- The shaking deck of a chip feeder, and the floor on which the chips slide. Datum: x rearward from its front end, y from centre, z from the lane floor.
- Pickup plate: on top, x 0 to 86, 50 wide, lanes open below; M3 screws at x 6 and 74, y ±20.
- Drive bar: neck 52 × 22 centred at x 112, top at z −6; M4 threads at x 96 and 128, y 0.
- Tube-rest arms: 12 × 2.5 strips against the side edges, at x 271 on one side and x 198 on the other. Each pivots on an M3 screw and must lean 8° both ways. That screw can pull with 1,120 N.
- Room: 60 wide including screw heads 2.2 high, x up to 322, frame screws at z −11.
- Motion: ±0.25 at 55 Hz. Load: 100 N down at x 270.
- Static must drain from the chips into the drive bar.
- Dry; 300 a year.

Stock 50 × 6 mm flat bar already has the right section, so this part is sawn to 280 mm and only its ends, holes and notches are milled. I chose 6061-T6 because a light deck needs less spring force; this one weighs 0.22 kg. A conductive conversion coat replaces anodising, which would insulate the chips.

The 6 mm thickness fills the height between neck and lane floor. With 100 N at x 270 the plate bends at the neck's rear edge: 100 × 132 / (50 × 6² / 6) = 44 MPa.

The arms sit in notches 2.5 mm deep, flush with the edge, so only screw heads and washers stand outside the 50 mm. Each notch is 13 mm wide for a 12 mm arm, and its walls stop the lean at about 8°. A spare notch lies opposite the front one. The rear notch ends at x 277.5, which leaves 2.5 mm of metal behind it.

The M3 threads in the edge are 10.5 mm deep, to hold 1,120 N in aluminium. The two M4 holes are countersunk, so the heads don't stand up under the tubes.

The part in CadQuery (millimetres):

```python
"""Platform."""

import cadquery as cq

LONG_M3 = (3, 10.5)
CLEAR = {3: 3.4, 4: 4.5, 5: 5.5}
PITCH = {3: 0.5, 4: 0.7, 5: 0.8, 12: 1}
SINK = {3: 6.8, 4: 9}
DECK_L = 280
DECK_W = 50
DECK_T = 6
NECK_X, DECK_SCREW_PITCH = 112, 32
STRIP_XS = (6, 74)
STRIP_PITCH = 40
ARM_T = 2.5
TALL_X = 271
SHORT_X = 198
NOTCH_W = 13
SIDES = (-1, 1)

DECK_HOLES = [(NECK_X + s * DECK_SCREW_PITCH / 2, 0) for s in SIDES]
STRIP_HOLES = [(x, s * STRIP_PITCH / 2) for x in STRIP_XS for s in SIDES]
NOTCHES = [cq.Plane((x, s * (DECK_W / 2 - ARM_T), -DECK_T / 2), (1, 0, 0), (0, s, 0))
           for x, s in ((TALL_X, -1), (SHORT_X, 1), (SHORT_X, -1))]


def tap(place, d, depth):
    """Blind threads, drilled three pitches deeper."""
    thread = cq.Workplane(place).circle(d / 2).extrude(-depth)
    drill = cq.Workplane(place).circle((d - PITCH[d]) / 2).extrude(-(depth + 3 * PITCH[d]))
    return thread.union(drill)


deck = (
    cq.Workplane("XY")
    .center(DECK_L / 2, 0)
    .rect(DECK_L, DECK_W)
    .extrude(-DECK_T)
)
for notch in NOTCHES:
    deck = deck.cut(cq.Workplane(notch).rect(NOTCH_W, DECK_T).extrude(ARM_T))
    deck = deck.cut(tap(notch, *LONG_M3))

deck = (
    deck.center(-DECK_L / 2, 0)
    .pushPoints(STRIP_HOLES)
    .hole(3)
    .pushPoints(DECK_HOLES)
    .cskHole(CLEAR[4], SINK[4], 90)
)

result = deck
```
